Between a pump's turning cylinder barrel and its fixed port block we need a plate that connects each cylinder to suction or delivery at the right moment. The datum is the block's flat face.

- The barrel is steel and turns at 1,800 rpm, clockwise as seen from the barrel towards the block. Its hollow spherical face, radius 537, has its apex on the axis, 12.5 mm in front of the datum, and reaches from 27 to 55 mm radius. It has nine slots, 24 x 10, centred on radius 46, for nine 24 mm pistons.
- A bearing ring of 72 mm stands 4 mm out of the block on the axis.
- A 6 mm pin stands out 4 mm, 45 mm from the axis, at the dead centre where the delivery half turn begins.
- The block's openings will be cut to match yours.

Delivery is at 350 bar and 225 L/min. Suction has no boost, so losses count. Sudden pressure changes are noisy. Yearly need: 1,200.

The plate rubs on steel at 8.7 m/s, so it is tin bronze: turned, milled, then lapped on both faces.

- Its face is a dome of 537 mm radius, from 38 to 54 mm from the axis. That leaves 3 mm sealing lands beside 10 mm wide ports. Counted to mid-land, oil over half a turn lifts on about 1,880 mm², against 2,036 mm² of piston area, so the barrel stays seated.
- Suction is one open arc of 126° plus its round ends, and the oil runs at about 3.4 m/s.
- Delivery uses six 10 mm holes. The 9 mm bridges stop 350 bar from spreading the walls.
- Each port starts late after dead centre. A notch 2 mm wide and 1 mm deep reaches back towards it. On delivery it opens about 1° after dead centre and the first hole at about 17°, so pressure rises gradually.
- A 72.1 mm bore centres the plate on the bearing ring, and a 6.2 mm blind hole takes the pin.

The part in CadQuery (millimetres):

```python
"""Valve plate. z runs along the axis towards the block, whose flat face is at z = 252; the dome faces -z and the pin is on +x."""

import cadquery as cq
from math import cos, radians, sin, sqrt, tan

SPIGOT_X = 252
REAR_BEARING_D = 72  # NU 2207
PIVOT_X = 125
INCLINE = 5
BALL_CIRCLE_R = 57
DOME_APEX, PLATE_D = 239.5, 108
DOME_R = PIVOT_X + BALL_CIRCLE_R / tan(radians(INCLINE)) - DOME_APEX  # centred where the cylinders' axes meet
PORT_R = 46
PORT_W = 10
DELIVERY_START, SUCTION_START, ARC_END = 38, 31, 157  # from dead centre: a cylinder has reached its port's pressure when it opens
DELIVERY_HOLES, DELIVERY_D = 6, 10  # the bridges between them tie the pressure arc's walls together
PLATE_PIN_Y, NOTCH_W, NOTCH_DEPTH, NOTCH_START = 45, 2, 1, 17
PLATE_PIN_D, PLATE_PIN_DEPTH = 6.2, 5
DRILL_POINT = tan(radians(20)) / 2


def leg(hypotenuse, side):
    return sqrt(hypotenuse**2 - side**2)


def polar(r, angle):
    return r * cos(radians(angle)), r * sin(radians(angle))


def suction_arc():
    inner, outer, a, b = PORT_R - PORT_W / 2, PORT_R + PORT_W / 2, 180 + SUCTION_START, 180 + ARC_END
    middle = (a + b) / 2
    return (
        cq.Workplane("XY")
        .moveTo(*polar(outer, a))
        .threePointArc(polar(outer, middle), polar(outer, b))
        .tangentArcPoint(polar(inner, b), relative=False)
        .threePointArc(polar(inner, middle), polar(inner, a))
        .tangentArcPoint(polar(outer, a), relative=False)
        .close()
    )


def dome(r):
    """A point of the sphere on which the barrel runs."""
    return r, DOME_APEX + DOME_R - leg(DOME_R, r)


LAND_R = 2 * PORT_R - PLATE_D / 2
BORE_R = REAR_BEARING_D / 2 + 0.05
NOTCH_FLOOR = dome(PORT_R)[1] + NOTCH_DEPTH

plate = (
    cq.Workplane("XZ")
    .moveTo(*dome(LAND_R))
    .threePointArc(dome(PORT_R), dome(PLATE_D / 2))
    .lineTo(PLATE_D / 2, SPIGOT_X)
    .lineTo(BORE_R, SPIGOT_X)
    .lineTo(BORE_R, dome(LAND_R)[1] + 3)
    .close()
    .revolve(360, (0, 0), (0, 1))
)
plate = plate.cut(suction_arc().extrude(SPIGOT_X))

# notches soften the change of pressure
for dead, start in ((0, DELIVERY_START), (180, SUCTION_START)):
    middle = dead + (NOTCH_START + start) / 2
    half = radians((start - NOTCH_START) / 2)
    notch = (
        cq.Workplane("XY", origin=(0, 0, NOTCH_FLOOR))
        .center(*polar(PORT_R * cos(half), middle))
        .slot2D(2 * PORT_R * sin(half) + NOTCH_W, NOTCH_W, middle + 90)
        .extrude(-3)
    )
    plate = plate.cut(notch)

pin_hole = (
    cq.Workplane("XZ", origin=(PLATE_PIN_Y, 0, SPIGOT_X))
    .polyline([
        (0, 0),
        (PLATE_PIN_D / 2, 0),
        (PLATE_PIN_D / 2, -PLATE_PIN_DEPTH),
        (0, -PLATE_PIN_DEPTH - PLATE_PIN_D * DRILL_POINT),
    ])
    .close()
    .revolve(360, (0, 0), (0, 1))
)
delivery_holes = (
    cq.Workplane("XY")
    .polarArray(PORT_R, DELIVERY_START, ARC_END - DELIVERY_START, DELIVERY_HOLES)
    .circle(DELIVERY_D / 2)
    .extrude(SPIGOT_X)
)

result = plate.cut(pin_hole).cut(delivery_holes)
```
